- Gives a flood lamp a clean edge: it covers the rim of the diffuser and lets the light out.
- Datum: centre of the lamp's front, y up.
- The diffuser under it is a 2 mm pane, 292 × 204 mm, on a housing of 292 × 198 mm.
- Four clips, each 62 mm wide, grip pane and cover together at x = ±92 on the top and bottom edges. Their bodies stand from y = ±99 outward, and their lips reach in to y = ±82. They leave 3 mm for pane and cover together.
- The clips must also stop the cover from sliding sideways.
- The LED field behind the pane is 220 × 120 mm, centred.
- Environment: 405 nm light and a warm lamp, for hours.
- Load: handling only. 20 a year.

The clips leave 3 mm and the pane takes 2, so this is 1 mm sheet. 5052-H32 stands the light and warmth that would age a plastic cover. It is cut flat by laser and then painted.

Outside it follows the pane, 292 × 204 mm with 2 mm corners. Each clip gets a notch 62.8 mm wide, cut 3.4 mm into the edge. The clip's body sits in it with 0.4 mm on each side, and that stops the frame sliding without any screws.

The window is 266 × 148 mm with 18 mm corner radii, set 8 mm above centre. It runs from y = −66 to 82, so it uncovers the whole LED field, which ends at ±60 mm, and its upper edge meets the tips of the clips' lips. The border is 13 mm at the sides, 20 mm above and 36 mm below.

The part in CadQuery (millimetres):

```python
"""Lamp frame."""

import cadquery as cq

LAMP_W = 292
LAMP_H = 198
PANE_H = 204
FRAME_T = 1
WINDOW = (266, 148, 18)
WINDOW_UP = 8
CLIP_X = 92
CLIP_W = 62


def pane(thickness):
    """Notched for the clips, which hold it sideways."""
    notches = (
        cq.Workplane("XY")
        .rarray(2 * CLIP_X, PANE_H, 2, 2)
        .rect(CLIP_W + 0.8, PANE_H - LAMP_H + 0.8)
        .extrude(thickness)
    )
    return (
        cq.Workplane("XY")
        .rect(LAMP_W, PANE_H)
        .extrude(thickness)
        .edges("|Z")
        .fillet(2)
        .cut(notches)
    )


window_w, window_h, window_r = WINDOW
window = (
    cq.Workplane("XY")
    .center(0, WINDOW_UP)
    .rect(window_w, window_h)
    .extrude(FRAME_T)
    .edges("|Z")
    .fillet(window_r)
)

result = pane(FRAME_T).cut(window)
```
